In a welding robot this housing joins lower arm and forearm; 300 are needed a year, and its mass loads the shoulder. Let y be the elbow axis, with its zero under the forearm's roll axis, x forward and z up.

At y = −38 it takes a reducer case: pilot 124 mm, sixteen M6 on 135, reaching 22 mm inside. At y = 14 sits an 80 mm square motor: pilot 70, four M6 on 90. At x = 108, centred on the forearm's roll axis at z = 155, a gear case is held by six M5 and two 5 mm dowels on 130. A 48 mm cable tube lies on that axis, its 68 mm collar held by three M4 on 58. The roll motor, with a 44 mm pulley and on a 65 mm round plate held by four M4 on 54, lies 79 mm to +y and 33.5 mm below it and must come out rearward. A feeder bracket needs four M6, 32 × 36 mm, at x = −48, z = 101. A 26 mm harness passes along y at x = −88, z = −66. The housing also takes an M8 eye bolt, a cable clip on an M6 screw and an M6 grease nipple. Peak elbow torque is 412 N m.

Two axes at right angles, 155 mm apart, must stay true to each other, so I keep both in one casting. Sand-cast A356 suits 300 a year and keeps mass off the shoulder. The mould parts through the roll axis, and both elbow recesses open along the draw, so no core is needed. Milling from five sides finishes the seats.

The elbow barrel is 160 mm across. That leaves 2.5 mm between the reducer's threads and its pilot, and about 8 mm outside them. At peak torque each of the sixteen screws answers for 412 / (16 × 0.0675) = 380 N, which friction holds. A 17 mm floor separates reducer room and motor. The shaft hole and the motor's four threads, 20 mm deep, go through it, so the motor's face and screws need liquid gasket to hold the grease, and the motor needs an oil seal on its shaft to keep grease off its brake.

A neck 60 mm thick rises to the roll hub, and a 32 mm web braces the neck from the barrel. The web ends 4.5 mm below the hub's lowest edge, at z = 76.5, so the neck alone carries the hub. The roll motor's plate seats from behind in a 67 mm cup, and a 46 mm hole passes its pulley. A lug with a 38 mm bore takes the harness in a grommet. The 7 mm tooling hole beside that bore, at x = −54, z = −71, keeps a 3 mm wall to the lug's lower edge; 4 mm further down it would break out by about 0.4 mm.

The part in CadQuery (millimetres):

```python
"""Elbow housing."""

import math
import cadquery as cq

ELBOW_OFFSET = 155
DRAFT = 1.5
STOCK = 3  # on the machined faces of castings
RISE = 9  # how far above a machined face the cutter clears
LEAD_IN = 0.5
PITCH = {4: 0.7, 5: 0.8, 6: 1, 8: 1.25}
WAYS = {"+X": (1, 0, 0), "-X": (-1, 0, 0), "+Y": (0, 1, 0), "-Y": (0, -1, 0), "+Z": (0, 0, 1)}
ORIGIN = (0, 0, 0)


def facing(point, way):
    """The plane through a point that looks along an axis."""
    return cq.Plane(origin=point, xDir=(0, 1, 0) if "X" in way else (1, 0, 0), normal=WAYS[way])


def ring(centre, way, circle, count, start=None):
    """Points on a bolt circle; they straddle the axes unless a start angle is given."""
    first = 180 / count if start is None else start
    angles = [math.radians(first + 360 * k / count) for k in range(count)]
    return [facing(centre, way).toWorldCoords((circle / 2 * math.cos(a), circle / 2 * math.sin(a))) for a in angles]


def grid(centre, way, width, height):
    """The four corners of a rectangle."""
    return [facing(centre, way).toWorldCoords((u * width / 2, v * height / 2)) for u in (-1, 1) for v in (-1, 1)]


def about_x(radius, angle):
    """A vector square to x, at an angle from +y towards +z."""
    return cq.Vector(0, radius * math.cos(math.radians(angle)), radius * math.sin(math.radians(angle)))


def turned(way, points, wall):
    """Round cutters with their mouths at the points; the wall runs through (radius, height)."""
    tool = (
        cq.Workplane("XZ")
        .polyline([(0, wall[0][1]), *wall])
        .close()
        .revolve(360, (0, 0, 0), (0, 1, 0))
        .val()
    )
    return cq.Workplane().newObject([tool.moved(cq.Location(facing(p, way))) for p in points])


def bore(way, points, diameter, depth, above=0):
    """Plain holes with flat floors."""
    r = diameter / 2
    return turned(way, points, [(r, above), (r, -depth), (0, -depth)])


def spot(way, points, diameter):
    """Round machined faces."""
    r = diameter / 2
    return turned(way, points, [(r, RISE), (r, 0), (0, 0)])


def seat(way, points, diameter, depth):
    """Bores with a chamfered mouth."""
    r = diameter / 2
    return turned(way, points, [(r + LEAD_IN, 0), (r, -LEAD_IN), (r, -depth), (0, -depth)])


def tap(way, points, size, depth):
    """Threaded holes, with the drill's point below the thread."""
    r = size / 2
    minor, end = r - PITCH[size] / 2, -depth - 2 * PITCH[size]
    tip = end - minor * math.tan(math.radians(20))
    return turned(way, points, [(r, 0), (r, -depth), (minor, -depth), (minor, end), (0, tip)])


def pocket(way, point, size, depth=0, above=0):
    """A rectangular cutter; its size is width, height and corner radius."""
    width, height, radius = size
    floor = cq.Sketch().rect(width, height).vertices().fillet(radius)
    return cq.Workplane(facing(point, way)).workplane(offset=-depth).placeSketch(floor).extrude(depth + above)


def outline(corners, plane):
    """A wire through corners (u, v) or (u, v, radius)."""
    wire = cq.Wire.makePolygon([plane.toWorldCoords(c[:2]) for c in corners], close=True)
    for corner in corners:
        if len(corner) > 2:
            place = plane.toWorldCoords(corner[:2])
            vertex = min(wire.Vertices(), key=lambda v: (v.Center() - place).Length)
            wire = wire.fillet2D(corner[2], [vertex])
    return wire


def spun(point, way, corners):
    """A body of revolution about way, through corners (radius, height) or (radius, height, fillet)."""
    axes = facing(point, way)
    plane = cq.Plane(origin=point, xDir=axes.xDir, normal=axes.yDir * -1)
    return cq.Workplane(plane).add(outline(corners, plane)).toPending().revolve(360, (0, 0, 0), (0, 1, 0))


def drafted(corners, length, back=0):
    """An outline on the parting at y = 0, drawn with draft along +y and, by back, against it."""
    parting = outline(corners, cq.Plane.named("XZ"))
    body = cq.Workplane()
    for y in (length, -back):
        if y:
            end = parting.offset2D(-abs(y) * math.tan(math.radians(DRAFT)), "intersection")[0]
            half = cq.Solid.makeLoft([parting, end.moved(cq.Location(cq.Vector(0, y, 0)))])
            body = body.union(cq.Workplane(obj=half)) if body.objects else cq.Workplane(obj=half)
    return body


def wedge(xs, zs):
    """A block with faces that are drafted both ways from a parting at y = 0."""
    lean = 200 * math.tan(math.radians(DRAFT))
    sections = [
        cq.Wire.makePolygon(
            [
                cq.Vector(xs[0] + d, y, zs[0] + d),
                cq.Vector(xs[1] - d, y, zs[0] + d),
                cq.Vector(xs[1] - d, y, zs[1] - d),
                cq.Vector(xs[0] + d, y, zs[1] - d),
            ],
            close=True,
        )
        for y, d in ((-200, lean), (0, 0), (200, lean))
    ]
    return cq.Workplane(obj=cq.Solid.makeLoft(sections, True))


MOTOR_PILOT, MOTOR_CIRCLE = 70, 90
REDUCER_BACK, REDUCER_FLANGE_TO, REDUCER_CIRCLE, REDUCER_SCREWS = 124, 40, 135, 16
ELBOW_FACE = -78  # y of the reducer's hub
ROLL_CENTRES = 85.7  # of a belt 360 long
ROLL_MOTOR_ANGLE = -23
ROLL_LOBE = about_x(ROLL_CENTRES, ROLL_MOTOR_ANGLE)
ELBOW_BARREL, ELBOW_CUP, ELBOW_RIM = 160, 138, 58
HUB_RADIUS, LOBE_RADIUS = 74, 42
HUB_REAR = 72
HUB_SEAM = 108
ROLL_TUBE_D = 48
ROLL_PLATE_D, ROLL_PLATE_SCREWS, ROLL_CUP = 65, 54, 76  # the motor comes out backward with its plate and pulley
ELBOW_SEAT = cq.Vector(0, ELBOW_FACE + REDUCER_FLANGE_TO, 0)
ELBOW_MOTOR = cq.Vector(0, 14, 0)
HUB = cq.Vector(HUB_SEAM, 0, ELBOW_OFFSET)
ROLL_PLATE_SEAT = HUB + ROLL_LOBE - cq.Vector(8, 0, 0)
TUBE_SEAT, TUBE_COLLAR, TUBE_SCREWS = HUB - cq.Vector(8, 0, 0), 68, 58
CASE_HOLES = [HUB + about_x(65, ROLL_MOTOR_ANGLE + a) for a in (45, 99, 153, 207, 261, 315)]
CASE_DOWELS = [HUB + about_x(65, ROLL_MOTOR_ANGLE + a) for a in (72, 234)]
FEEDER_PAD = cq.Vector(-48, 0, 101)
FEEDER_PAD_HOLES = grid(FEEDER_PAD, "+Z", 32, 36)
ELBOW_NIPPLE = ELBOW_MOTOR + cq.Vector(0, 0, -51)
ELBOW_EYE = cq.Vector(-88, 0, -66)  # the harness passes this lug along y
EYE_BORE = 38
NECK_CLIP = cq.Vector(-50, 28.5, 82)
EYE_BOLT = cq.Vector(90, 0, ELBOW_OFFSET + HUB_RADIUS - 2)

barrel, cup, seat_y, floor = ELBOW_BARREL / 2, ELBOW_CUP / 2, ELBOW_SEAT.y - STOCK, ELBOW_MOTOR.y + STOCK
rear, low = HUB_REAR - HUB_SEAM - 2, ROLL_PLATE_SEAT.z - LOBE_RADIUS

gusset = [(60, low + 1), (HUB_SEAM - 15, low + 1), (HUB_SEAM - 10, low - 3), (120, low - 3), (120, 160), (60, 160)]
hub = (
    spun(HUB, "+X", [(0, rear), (HUB_RADIUS, rear, 8), (HUB_RADIUS, 8), (0, 8)])
    .union(spun(HUB + ROLL_LOBE, "+X", [(0, rear), (ROLL_CUP / 2, rear), (ROLL_CUP / 2, -12), (LOBE_RADIUS, -8), (LOBE_RADIUS, 8), (0, 8)]))
    .union(drafted(gusset, ROLL_LOBE.y))
    .intersect(wedge((HUB_REAR - 1, HUB_SEAM + 5), (60, 240)))
)

neck = [
    (-76, 0),
    (76, 0),
    (HUB_SEAM - 4, 72),
    (HUB_SEAM - 4, 125),
    (HUB_REAR + 4, 125),
    (50, 86, 20),
    (-12, 86),
    (-20, FEEDER_PAD.z + STOCK),
    (-76, FEEDER_PAD.z + STOCK),
]
skin = (
    drafted(neck, 30, 30)
    .union(drafted([(40, 0), (66, -42), (152, 58, 8), (152, 72, 4), (40, 72)], 16, 16))  # web under the gear case
    .union(spun(ORIGIN, "+Y", [(0, seat_y), (barrel - 1.2, seat_y), (barrel, 0), (barrel - 1.6, ELBOW_RIM, 3), (0, ELBOW_RIM)]))
    .union(spun(ELBOW_EYE, "+Y", [(0, -10), (28, -10), (29, 0), (28, 10), (0, 10)]))
    .union(drafted([(-74, -10), (-106, -48), (-76, -88), (-30, -68)], 8, 8))
    .union(hub)
    .cut(spun(ORIGIN, "+Y", [(0, floor), (cup - 2, floor, 4), (cup, ELBOW_RIM + 1), (0, ELBOW_RIM + 1)]))
    .cut(spun(ELBOW_EYE, "+Y", [(0, -11), (17, -11), (16.5, 0), (17, 11), (0, 11)]))
    .cut(spun(ORIGIN, "+Y", [(0, -3), (58, -3, 4), (59.5, seat_y - 1), (0, seat_y - 1)]))
)

# tooling holes
piece = skin.cut(bore("+Y", [(112, 17, 48), (-54, 17, -71)], 7, 35))

# reducer face, pilot and screws, and the harness grommet
piece = (
    piece.cut(spot("-Y", [ELBOW_SEAT], ELBOW_BARREL + 2))
    .cut(seat("-Y", [ELBOW_SEAT], REDUCER_BACK, 24))
    .cut(bore("-Y", [ELBOW_EYE - cq.Vector(0, 11, 0)], EYE_BORE, 22))
    .cut(tap("-Y", ring(ELBOW_SEAT, "-Y", REDUCER_CIRCLE, REDUCER_SCREWS), 6, 13))
)

# zero notch: the mastering gauge's 6 mm key drops into a pair across the joint at the axis's zero
piece = piece.cut(pocket("-Y", ELBOW_SEAT - cq.Vector(0, 0, ELBOW_BARREL / 2), (6, 14, 2.8), 4))

# motor face, pilot, shaft and screws, grease nipple and cable clip
piece = (
    piece.cut(spot("+Y", [ELBOW_MOTOR], 124))
    .cut(seat("+Y", [ELBOW_MOTOR], MOTOR_PILOT, 4))
    .cut(bore("+Y", [ELBOW_MOTOR - cq.Vector(0, 4, 0)], 40, 15))
    .cut(tap("+Y", [*ring(ELBOW_MOTOR, "+Y", MOTOR_CIRCLE, 4), ELBOW_NIPPLE], 6, 20))
    .cut(spot("+Y", [NECK_CLIP], 24))
    .cut(tap("+Y", [NECK_CLIP], 6, 9))
)

# gear case face, cable tube and its collar, way for the motor's pulley
piece = (
    piece.cut(pocket("+X", HUB + cq.Vector(0, 23, 0), (210, 162, 11), above=RISE))
    .cut(bore("+X", [HUB], TUBE_COLLAR + 1, HUB.x - TUBE_SEAT.x))
    .cut(seat("+X", [TUBE_SEAT], ROLL_TUBE_D, 33))
    .cut(bore("+X", [HUB + ROLL_LOBE], 46, 9))
)

# gear case screws, roll motor plate and cable tube screws, dowels
piece = (
    piece.cut(tap("+X", CASE_HOLES, 5, 13))
    .cut(tap("+X", [*ring(HUB + ROLL_LOBE, "+X", ROLL_PLATE_SCREWS, 4, 0), *ring(TUBE_SEAT, "+X", TUBE_SCREWS, 3, 90)], 4, 10))
    .cut(bore("+X", CASE_DOWELS, 5, 8))
)

# roll motor cup
piece = piece.cut(bore("-X", [ROLL_PLATE_SEAT - cq.Vector(34, 0, 0)], ROLL_PLATE_D + 2, 34))

# eye bolt and feeder bracket
piece = (
    piece.cut(pocket("+Z", EYE_BOLT, (44, 50, 1), above=RISE))
    .cut(pocket("+Z", FEEDER_PAD, (76, 70, 1), above=RISE))
    .cut(tap("+Z", [EYE_BOLT], 8, 16))
    .cut(tap("+Z", FEEDER_PAD_HOLES, 6, 15))
)

result = piece
```
